Each of a fork's two leaf chains ends at an adjustable anchor. Please design the fixed piece that carries the anchor on the base plate.

Use the plate's outer face as x = 0 and the new chain's end pin as y = 0; the chain pulls toward -y. Its plane lies at x = 21.5 mm. The anchor is a flat bar, 8 mm thick and centred on that plane. Its clamped part is 22 mm high, its mid-height 26.4 mm below the pin, and it runs from y = -4 to 69 mm. Slots for M6 screws let it move 20 mm to tighten and 4 mm back; with a new chain the screws stand at y = 23 and 57 mm.

The drive's pull reaches 415 N. A fitter must be able to set the tension finely and lock it. The plate is 10 mm thick. Damp air; 240 a year.

Setting and holding are separate here: a jack screw moves the anchor, and two M6 screws clamp it.

The body is a 304 block, 93 mm long, 22 mm high and 17.5 mm thick. That thickness puts the 8 mm anchor exactly in the chain's plane, so the pull doesn't bend it sideways.

At the -y end a lug, 10 mm thick, stands out a further 11 mm. Its M6 thread lies 22.5 mm from the plate, within 1 mm of the chain's plane, and the jack screw pushes on the anchor's end, against the pull.

Two M6 screws at y = -4 and 40 mm hold the block to the plate. Their heads sit in 6.5 mm deep counterbores, so the anchor slides over them. The clamp threads at 23 and 57 mm alternate with these screws.

All features are plain milling and drilling from bar.

CAD program (CadQuery, mm):

```python
"""Tensioner block. Its face on the base plate lies at x = 0, the chain pin at y = 0.

The block stands out toward -x, so the brief's x distances are negative here; z = 0 is its mid-height, 26.4 below the pin.
"""

import cadquery as cq

CLEAR = {3: 3.4, 4: 4.5, 5: 5.5, 6: 6.6, 8: 9}
COUNTERBORE = {4: (8, 4.5), 5: (10, 5.5), 6: (11, 6.5)}  # diameter, depth

PLATE_T = 10
GAP = 12
BASE_X = GAP / 2 + PLATE_T  # outer faces
CHAIN_X = 37.5
TONGUE_NOSE = 4
ANCHOR_T = 8
ANCHOR_L = 73
TENSION_H = 22
TENSION_T = CHAIN_X - ANCHOR_T / 2 - BASE_X
TENSION_BACK, LUG_L, LUG_T = 24, 10, 11  # the lug for the jack screw
JACK_X = BASE_X - CHAIN_X - 1
CLAMP_Y, TENSION_SCREW_Y = [23, 57], [-4, 40]  # from the pin

tensioner = (
    cq.Workplane("XY")
    .polyline(
        [
            (0, -TENSION_BACK),
            (0, ANCHOR_L - TONGUE_NOSE),
            (-TENSION_T, ANCHOR_L - TONGUE_NOSE),
            (-TENSION_T, LUG_L - TENSION_BACK),
            (-TENSION_T - LUG_T, LUG_L - TENSION_BACK),
            (-TENSION_T - LUG_T, -TENSION_BACK),
        ]
    )
    .close()
    .extrude(TENSION_H / 2, both=True)
)

outer_face = cq.Workplane("ZY", origin=(-TENSION_T, 0, 0))
lug_face = cq.Workplane("XZ", origin=(0, -TENSION_BACK, 0))

result = (
    tensioner.copyWorkplane(outer_face)
    .pushPoints([(0, y) for y in TENSION_SCREW_Y])
    .cboreHole(CLEAR[6], *COUNTERBORE[6], depth=TENSION_T)
    .copyWorkplane(outer_face)
    .pushPoints([(0, y) for y in CLAMP_Y])
    .hole(6, TENSION_T)
    .copyWorkplane(lug_face)
    .pushPoints([(JACK_X, 0)])
    .hole(6, LUG_L)
)
```
